- Job: keep a 6 mm steel guide rod clean and oiled where it enters a roller guide. The rod slides lengthwise at up to 1 m/s.
- Seat: a round recess, 10 mm across and 2.6 mm deep, in the end of an 11 mm web. It breaks out through the web's underside, 3.5 mm below its centre. A flat cover closes it.
- From the recess's centre, the rod's axis lies 2.5 mm outward and 10.5 mm down.
- The rollers touch the rod's inner side, up to 35° above and below the horizontal.
- The wall that holds the rod starts 1.1 mm outward of the recess's centre. A roller leaves about 5 mm free beside the rod's inner face.
- Both left and right rods are wiped, at both ends: four to an axis, 1,600 a year.

Felt holds oil and gives way to the rod, and a steel-rule die cuts the whole outline from 3 mm strip in one stroke. With no front or back, the same piece turned over serves the other rod.

A 10 mm round head fills the recess. The breakout below is only 7.1 mm wide, so the head cannot slip out, and the cover squeezes it by 0.4 mm.

A 4 mm leg hangs down through the breakout to 14 mm below the centre. Its outer edge stays 0.4 mm clear of the rod's wall. The bite for the rod has a 2.8 mm radius against the rod's 3 mm, so the felt presses lightly. It spans about 50° above and below the horizontal, which covers both tracks of the rollers. Beside the bite 3 mm of felt remain, well inside the free space.

CAD program (OpenSCAD, mm):

```openscad
// Felt wiper.

$fn = 96;

ROD_D = 6;
ROD_X = 20;
ROD_Z = 56;
FELT_T = 3;
FELT_D = 10;
FELT_X = 17.5;
FELT_Z = 66.5;
FELT_LEG = [14.2, 18.2];
FELT_FOOT = 52.5;
FELT_GRIP = 0.2;

// Oiled felt: its round head is keyed into the web's end, its leg wipes the rod
module wiper() {
    linear_extrude(height = FELT_T)
        difference() {
            union() {
                circle(d = FELT_D);
                translate([FELT_LEG[0] - FELT_X, FELT_FOOT - FELT_Z])
                    square([FELT_LEG[1] - FELT_LEG[0], FELT_Z - FELT_FOOT]);
            }
            translate([ROD_X - FELT_X, ROD_Z - FELT_Z])
                circle(r = ROD_D / 2 - FELT_GRIP);
        }
}

wiper();
```
